A conduit with a robot's leads climbs the outside of its lower arm and is held at two places. Each needs a plate between the arm and a bought conduit holder.

- Arm: a raised post, flat on top, 90 × 34 mm, with two M6 threads 56 mm apart along it. Datum: midway between the threads.
- Holder: foot 78 × 36 mm, two M5 through-screws with nuts, 64 mm apart and parallel to the threads, centred 42 mm to one side of the datum. The conduit, 42 mm thick, runs through it square to the threads' line and on over the plate, its axis 32 mm above the foot's underside.
- Nuts must be reachable behind the plate.
- Customers tie their own hoses on at the opposite side; give them room for three cable ties that can't slide.
- Conduit and leads pull with up to 50 N in any direction.
- Painted machine, coolant splash. 1,200 a year.

Post and holder have parallel faces, so the plate can stay flat: one laser cut in 3 mm DC01 sheet, then powder coat against the splash.

It is 80 mm wide, just more than the holder's foot. With the holder 42 mm off the threads, its nuts lie clear of the 34 mm post and its foot clear of the M6 heads. The conduit's axis lies 33.5 mm above the middle of the sheet, so a pull of 50 N is worst when it slants, square to the line from the M6 holes to that axis. At a lever of 54 mm it bends the plate at the holes with 2.7 N m. The section left is 66.8 × 3 mm, so the stress is about 27 MPa.

On the other side a tongue 30 mm wide reaches 94 mm from the datum. Three pairs of notches, 7 mm long and 4 mm deep, keep the cable ties in place. The conduit passes 11 mm above the tongue, so thicker hoses go along the tongue's edges.

The corners of the plate and of the tongue's end are rounded, so that they don't cut hoses or hands. The notches' twelve outer corners lie right where the hoses do, and left sharp they would cut into them: they have a radius of 1 mm, which leaves 3 mm of each notch's depth straight to hold its tie. All edges are deburred before the powder coat.

The model, in FreeCAD:

```python
"""Arm clamp plate."""

import math
import FreeCAD as App
import Part
from FreeCAD import Vector

CLEAR = {3: 3.4, 4: 4.5, 5: 5.5, 6: 6.6, 8: 9, 10: 11, 12: 13.5, 16: 18}  # ISO 273, medium; M16 takes the whole-number drill
POST_SCREWS = 56
CLAMP_STEP = 42
CLAMP_T = 3
CLAMP_WIDTH = 80
HOLDER_SCREWS = 64


def outline(points):
    """A face through (u, v) corners; a third number rounds that corner."""
    runs, flat = [], [Vector(p[0], p[1], 0) for p in points]
    for k, point in enumerate(points):
        here, radius = flat[k], point[2] if len(point) > 2 else 0
        if not radius:
            runs.append([here])
            continue
        a = (flat[k - 1] - here).normalize()
        b = (flat[(k + 1) % len(flat)] - here).normalize()
        half = a.getAngle(b) / 2
        middle = (a + b).normalize()
        runs.append([here + a * (radius / math.tan(half)),
                     here + middle * (radius / math.sin(half) - radius),
                     here + b * (radius / math.tan(half))])
    edges = []
    for run, following in zip(runs, runs[1:] + runs[:1]):
        if len(run) == 3:
            edges.append(Part.Arc(*run).toShape())
        if (following[0] - run[-1]).Length > 1e-6:
            edges.append(Part.LineSegment(run[-1], following[0]).toShape())
    return Part.Face(Part.Wire(edges))


def bolt_holes(points, d):
    return [Part.makeCylinder(CLEAR[d] / 2, CLAMP_T + 2, Vector(x, y, -1)) for x, y in points]


HOLDER_HOLES = [(k * HOLDER_SCREWS / 2, CLAMP_STEP) for k in (-1, 1)]
COMB = [(15, -20, 3), *[p for y in (-40, -58, -76) for p in ((15, y, 1), (11, y), (11, y - 7), (15, y - 7, 1))], (15, -94, 3)]  # a tongue notched for cable ties, its outer corners rounded for the hoses

rim = outline([
    *COMB[::-1],
    (CLAMP_WIDTH / 2, -20, 6),
    (CLAMP_WIDTH / 2, CLAMP_STEP + 20, 6),
    (-CLAMP_WIDTH / 2, CLAMP_STEP + 20, 6),
    (-CLAMP_WIDTH / 2, -20, 6),
    *[(-p[0], *p[1:]) for p in COMB],
])
holes = [*bolt_holes([(k * POST_SCREWS / 2, 0) for k in (-1, 1)], 6), *bolt_holes(HOLDER_HOLES, 5)]

# all edges are deburred before the powder coat
result = rim.extrude(Vector(0, 0, CLAMP_T)).cut(holes)
Part.show(result)
```
